A drone's carbon propeller is clamped to its motor by six M3 screws, and their heads would dig into the laminate. Design what goes between.

The propeller's hub is 30 mm across and 4.3 mm thick, with an 8 mm centre bore that fits over a pilot on the motor, 3.4 mm high. Centred on the motor's axis, with the blades along x, the screws are: two cap heads, 5.5 mm across, on a 20 mm circle at 0 and 180°; and four countersunk heads, 6.72 mm across at 90°, on an 18 mm circle at 45, 135, 225 and 315°. All are 12 mm long and need at least 4 mm of thread in the motor below the hub. The countersunk heads must end flush. Each is tightened to 0.7 N m. It spins at up to 5,113 rpm outdoors, and dealers take it off to change propellers. 5,000 a year.

Each screw pulls with about 1,170 N, 7,000 N in all. Spread over the hub's face, roughly 600 mm² without its holes, that is 12 MPa, which the laminate can take; under bare screw heads it would be many times more.

A plain disc does it, turned from 6061-T6 bar, drilled in a jig and anodised. It is 31.5 mm across, so it covers the hub's edge by 0.75 mm all round.

The thickness is 3.2 mm. A countersink goes 1.66 mm deep, which leaves 1.5 mm of metal under each flush head. With the 4.3 mm hub, a 12 mm screw then has 4.5 mm left for the motor's thread.

The screw holes are 3.4 mm, so the screws don't fight the propeller's own centring. The top edge has a 0.3 mm chamfer for the fingers, and the centre has an 8 mm bore like the hub's.

The model, in build123d:

```python
"""Pressure plate."""

import math
from build123d import *

UP = (Align.CENTER, Align.CENTER, Align.MIN)
LEAD_IN = 0.3
M3_CLEAR = 3.4
PROP_PILOT, PROP_PCD, HUB_PCD = 8, 20, 18  # the motor's face: 8 mm pilot, four M3 threads on each circle; the cap heads use two of those on 20
PLATE_D = 31.5
PLATE_T = 3.2
PROP_HOLE = M3_CLEAR
COUNTERSINK = 6.72  # head of ISO 10642 M3


def polar(r, angle):
    return r * math.cos(math.radians(angle)), r * math.sin(math.radians(angle))


def bolt_circle(r, start=0):
    return [polar(r, start + 90 * k) for k in range(4)]


PROP_PATTERN, HUB_SCREWS = bolt_circle(PROP_PCD / 2), bolt_circle(HUB_PCD / 2, 45)
PROP_SCREWS = PROP_PATTERN[::2]  # two cap heads stand in line with the blades; the four hub screws lie flush. Either set would do, and both are fitted

with BuildPart() as plate:
    Cylinder(PLATE_D / 2, PLATE_T, align=UP)
    chamfer(plate.edges().sort_by(Axis.Z)[-1], LEAD_IN)
    Hole(PROP_PILOT / 2)
    with Locations(*PROP_SCREWS):
        Hole(PROP_HOLE / 2)
    with Locations(*[(x, y, PLATE_T) for x, y in HUB_SCREWS]):
        CounterSinkHole(PROP_HOLE / 2, COUNTERSINK / 2, counter_sink_angle=90)

result = plate.part
```
